Mount for an infrared barrel sensor in a small turning head, used indoors. y is measured from the centre plane, z from the underside of the head.

- The sensor has an M18 x 1 thread, is 45 mm long and weighs about 20 g. Two round plastic nuts, 23 mm across and 6 thick, clamp it to the mount, and it looks straight ahead.
- On each side stands an upright, inner face at y ±13.8 and outer at ±16.8, with a slot for a 3 mm sheet at z 12.5 to 22.5.
- The free height is from z 3 to 32, between the head's floor and its cover.
- Just behind the mount, strips run along both uprights, 3 mm thick and up to z 12. The rear nut must clear them.
- A school must be able to replace the sensor.

The two nuts do the clamping, so the mount can be a plain plate with one hole. Laser-cut 3 mm MDF suits the slots in the uprights, and a 10 mm tab on each side fills them.

The hole is 18.4 mm, 0.4 over the thread, so the sensor slides in and out without being screwed through the sheet. It sits at z = 17.5, halfway up the free height. There the 23 mm nuts have 3 mm to spare above and below, and the rear one passes the strips' corners by 0.6 mm.

The plate fills the full height and width between floor, cover and uprights. The narrowest sheet round the hole is 5.3 mm, above and below it.

The model, in build123d:

```python
"""Sensor plate, drawn flat: x here is the head's y, and y here is the head's z."""

from build123d import *

CUT = Mode.SUBTRACT
T = 3  # MDF
PLAY = 0.2  # between the cover and each upright, or cheek
HEAD_Y = 20
HEAD_IN = HEAD_Y - T
CHEEK_Y = HEAD_IN - PLAY  # outer face of a cheek, over which the cover slides
CHEEK_IN = CHEEK_Y - T
HEAD_TOP = 35
SENSOR_TAB = (12.5, 22.5)
SENSOR_Z = 17.5
SENSOR_D = 18


def patch(xs, ys, mode=Mode.ADD):
    """A rectangle between two x and two y."""
    with Locations((sum(xs) / 2, sum(ys) / 2)):
        Rectangle(abs(xs[1] - xs[0]), abs(ys[1] - ys[0]), mode=mode)


def holes(d, *places):
    with Locations(*places):
        Circle(d / 2, mode=CUT)


def both(half):
    return -half, half


with BuildPart() as plate:
    with BuildSketch():
        patch(both(CHEEK_IN), (T, HEAD_TOP - T))
        patch(both(CHEEK_Y), SENSOR_TAB)
        holes(SENSOR_D + 0.4, (0, SENSOR_Z))  # M18 barrel
    extrude(amount=T)

result = plate.part
```
